A rock shaft in a sewing machine's cast iron arm carries a steel lever at one end and a steel roller arm at the other, both pinned to it. Something must take the rubbing between these hubs and the casting.

- Shaft: 9.96 mm diameter. It swings 40° and back up to 400 times a minute, over two shifts.
- Casting: a flat round seat of 24 mm diameter at each end, 46 mm apart.
- Hubs: 22 mm diameter, with their inner faces 50 mm apart.
- The shaft's total end play should be between 0.1 and 0.3 mm.
- Oil arrives by hand once a day.
- Two per machine, so 400 a year.

Hubs and seats leave 50 - 46 = 4 mm for two washers. At 1.9 mm each they leave 0.2 mm of end play, in the middle of the range asked for.

Phosphor bronze runs well against both steel and iron on little oil, and the washer wears instead of the casting. It is turned from bar. The outside diameter of 20 mm keeps it within the 22 mm hub and the 24 mm seat, so no edge overhangs and wears a step. The bore of 10.2 mm is loose on the shaft, since the washer only takes end thrust. One face has 0.3 mm chamfers at bore and rim.

CAD program (build123d, mm):

```python
"""Thrust washer."""

from build123d import *

def outline(*corners):
    """A polygon; a corner's third number is its radius."""
    area = sum(a[0] * b[1] - b[0] * a[1] for a, b in zip(corners, corners[1:] + corners[:1]))
    with BuildSketch() as sketch:
        Polygon(*[corner[:2] for corner in corners[::1 if area > 0 else -1]], align=None)
        for u, v, *radius in corners:
            if radius and radius[0]:
                fillet(sketch.vertices().sort_by_distance((u, v, 0))[0], radius[0])
    return sketch.sketch


def turned(*profile, mode=Mode.ADD):
    """Revolves corners (radius, z) about Z."""
    revolve(Plane.XZ * outline(*profile), Axis.Z, mode=mode)


with BuildPart() as washer:
    turned((5.1, 0), (10, 0), (10, 1.6), (9.7, 1.9), (5.4, 1.9), (5.1, 1.6))

result = washer.part
```
